The welded sheet body of a small vehicle needs its left rear wheel arch (left as seen from the front) closed, so that mud and water stay out of the machinery.

All positions are from the wheel's centre:
- The tyre is 340 mm across and 118 wide. It doesn't steer.
- The fender's outer face is 64 mm outboard. Its arch edge rises 223 mm ahead of the centre from 20 below to 88 above, slopes to 99 ahead and 212 above, and runs level to the rear.
- From 19 to 69 mm behind, the fender tapers in to 10 mm outboard.
- The tail panel stands 69 mm behind, and its edge lies 81 mm inboard.
- A 44 mm axle tube crosses on the wheel's axis. From 76 to 52 mm inboard it carries a 62 mm bearing housing. The finished body is lowered over it.

80 a year, welded in and painted with the body.

The liner is one blank of 2 mm DC01: an inner wall with three flanges, each bent outward by 90 degrees. They form the arch's front, slope and roof, and end at the fender's edge. The flanges meet each other in corner seams, which are welded. A curved arch would need rolling and a curved fender edge, for no gain in room.

The wall stands in line with the tail panel's edge, 81 mm inboard, which leaves 22 mm beside the tyre. Over the tread there are 42 mm at the roof, 50 at the slope and 53 in front, room for caked mud.

Because the body comes down over the axle, a plain hole won't do. A slot 70 mm wide runs up from the wall's lower edge and ends in a half circle about the axle, 13 mm clear of the tube. The bearing housing starts 5 mm outboard of the wall, and would pass through the slot with 4 mm to spare on either side. At the rear, the roof's outer edge is cut back along the fender's taper.

The slot alone would leave 13 mm open round the tube, and mud and water would get through to the machinery. So the wall has four 5.5 mm holes, 45 mm ahead of the axle and 45 behind, level with it and 45 above. There M5 screws with washers and lock nuts hold a 3 mm EPDM sheet on the wall's inner face, 110 mm wide and from 55 above the axle to 40 below, with a 44 mm hole for the tube and a slit from there down. It laps the wall by 20 mm beside the slot and above it. The sheet is a piece of its own, and is asked of the body's designer. It goes on from below once the body is in place, before the wheel is fitted.

The part in CadQuery (millimetres):

```python
"""Left arch liner. The origin is on the ground, midway between the axles; y runs to the rear, z up, and x to the right as seen from the front.
The wheel's centre is at (-416, 415, 170)."""

import math
import cadquery as cq

BEND, SEAM, RELIEF = 1.25, 0.1, 1  # inside radius in thicknesses; half the gap of a welded seam; notch where two bends meet
SKIN = 2
AXLE_Y = 415
TYRE_D = 340
AXLE_Z = TYRE_D / 2
HALF, FLOOR_Z, TAIL_Y = 426, 150, 484
FENDER_X, FENDER_END = 480, 434
ARCH_Y, ARCH_Z, ARCH_CUT = 192, 382, 124
ARCH_X, AXLE_SLOT = 335, 70
SEAL_HOLE, SEAL_SCREWS = 5.5, [(-45, 0), (45, 0), (-45, 45), (45, 45)]  # for the rubber sheet that closes the slot round the axle tube; (to the rear, up) from the axle

ARCH = [(ARCH_Y, FLOOR_Z), (ARCH_Y, ARCH_Z - ARCH_CUT), (ARCH_Y + ARCH_CUT, ARCH_Z), (TAIL_Y, ARCH_Z)]
RADIUS = BEND * SKIN
EDGE = SEAM + SKIN  # from the skin's outer face to the liner's edge at a square corner
MITRE = RADIUS * math.tan(math.radians(45) / 2)  # from a corner of the arch to the end of the bend line


def along(a, b, start, end):
    """A workplane across the arch's edge a-b, and the length left between its ends; x points outward and y into the arch."""
    plane = cq.Plane(origin=(ARCH_X, *a), xDir=(1, 0, 0), normal=(0, b[0] - a[0], b[1] - a[1]))
    return cq.Workplane(plane).workplane(offset=start), math.dist(a, b) - start - end


def make_wall(a, b, start, end):
    """A flat wall from the bend out to the fender."""
    place, length = along(a, b, start, end)
    width = FENDER_X - EDGE - ARCH_X - RADIUS
    return place.moveTo(RADIUS + width / 2, -SKIN / 2).rect(width, SKIN).extrude(length)


def make_bend(a, b, start, end):
    """A square bend between the inner panel and a wall."""
    place, length = along(a, b, start, end)
    inner = RADIUS - RADIUS * math.sqrt(0.5)
    outer = RADIUS - (RADIUS + SKIN) * math.sqrt(0.5)
    return (
        place.moveTo(0, RADIUS)
        .threePointArc((inner, inner), (RADIUS, 0))
        .lineTo(RADIUS, -SKIN)
        .threePointArc((outer, outer), (-SKIN, RADIUS))
        .close()
        .extrude(length)
    )


def make_arch_liner():
    panel = (
        cq.Workplane("YZ", origin=(ARCH_X, 0, 0))
        .polyline([
            (ARCH_Y + RADIUS, FLOOR_Z),
            (ARCH_Y + RADIUS, ARCH[1][1] - MITRE),
            (ARCH[2][0] + MITRE, ARCH_Z - RADIUS),
            (TAIL_Y - EDGE, ARCH_Z - RADIUS),
            (TAIL_Y - EDGE, FLOOR_Z),
        ])
        .close()
        .extrude(-SKIN)
    )

    # the roof's outer rear corner follows the slanting end of the fender
    run, rise = FENDER_X - HALF, TAIL_Y - FENDER_END
    slant = math.hypot(run, rise)
    roof = (
        cq.Workplane("XY", origin=(0, 0, ARCH_Z))
        .polyline([
            (ARCH_X + RADIUS, ARCH[2][0] + SEAM),
            (FENDER_X - EDGE, ARCH[2][0] + SEAM),
            (FENDER_X - EDGE, FENDER_END - EDGE * (slant - rise) / run),
            (HALF - EDGE * (slant - run) / rise, TAIL_Y - EDGE),
            (ARCH_X + RADIUS, TAIL_Y - EDGE),
        ])
        .close()
        .extrude(SKIN)
    )

    liner = (
        panel
        .union(make_bend(ARCH[0], ARCH[1], 0, MITRE + RELIEF))
        .union(make_bend(ARCH[1], ARCH[2], MITRE + RELIEF, MITRE + RELIEF))
        .union(make_bend(ARCH[2], ARCH[3], MITRE + RELIEF, EDGE))
        .union(make_wall(ARCH[0], ARCH[1], 0, SEAM))
        .union(make_wall(ARCH[1], ARCH[2], SEAM, SEAM))
        .union(roof)
    )

    openings = (
        cq.Workplane("YZ", origin=(ARCH_X, AXLE_Y, FLOOR_Z))
        .slot2D(2 * (AXLE_Z - FLOOR_Z) + AXLE_SLOT, AXLE_SLOT, 90)
        .pushPoints([(y, AXLE_Z - FLOOR_Z + z) for y, z in SEAL_SCREWS])
        .circle(SEAL_HOLE / 2)
        .extrude(-SKIN)
    )
    return liner.cut(openings)


right = make_arch_liner()

result = right.mirror("YZ")
```
